The turning bell of a small outrunner motor needs a ring behind its magnets, to close their magnetic circuit and hold them in.

- Above: a cap with a spigot 12.97 mm across and 0.8 mm long, twelve fingers that reach 1 mm further down from it to space the magnets, and a shoulder 14 mm across. The shoulder is the datum for heights.
- Inside: twelve magnets, bonded in. Their backs lie on a 12.96 mm circle, and they reach from 0.8 to 4.8 mm below the shoulder. Each weighs 0.06 g.
- Below: fixed feet, 6 mm under the shoulder, and the sleeve round the motor's leads, 5.7 mm under it.
- Speed: 33,000 rpm.
- Surroundings: damp grass and dust.
- Quantity: 40,000 a year.

Flux has to pass from each magnet to the next, so the ring must be steel. I turn it from free-cutting 11SMnPb30 and plate it with nickel against rust.

A 13 mm bore fits spigot and magnets alike, with a thin gap for glue. The outside is 14 mm, flush with the cap, which leaves a 0.5 mm wall. That is thin for the flux: I estimate about 2 T, near the steel's limit, so the wall has no holes.

Strength is no worry. At full speed each magnet pulls outward with 4.4 N, and all twelve put 3.4 MPa of hoop stress in the wall. The ring's own mass adds 4.3 MPa. Under 8 MPa in all is little for steel.

At 5 mm long the ring covers the magnets with 0.2 mm over, and stays 1 mm above the feet and 0.7 mm above the leads' sleeve. Both ends of the bore have a shallow lead-in, 0.1 × 0.25 mm, so the ring can go on either way up.

The model, in CadQuery:

```python
"""Flux ring. z = 0 is its lower end, 5 mm below the cap's shoulder; BELL_Z and SEAM_Z count from the motor's mounting face."""

import cadquery as cq

BELL_D = 14
BELL_Z = 3.4
SEAM_Z = 8.4
RING_BORE = 13
RING_LEAD_IN = (0.1, 0.25)  # depth and length
LEAD_IN = 0.15

bore, rim, high, c, (deep, long) = RING_BORE / 2, BELL_D / 2, SEAM_Z - BELL_Z, LEAD_IN, RING_LEAD_IN
section = [(bore + deep, 0), (rim - c, 0), (rim, c), (rim, high - c), (rim - c, high), (bore + deep, high), (bore, high - long), (bore, long)]
ring = cq.Workplane("XZ").polyline(section).close().revolve(360, (0, 0), (0, 1))

result = ring
```
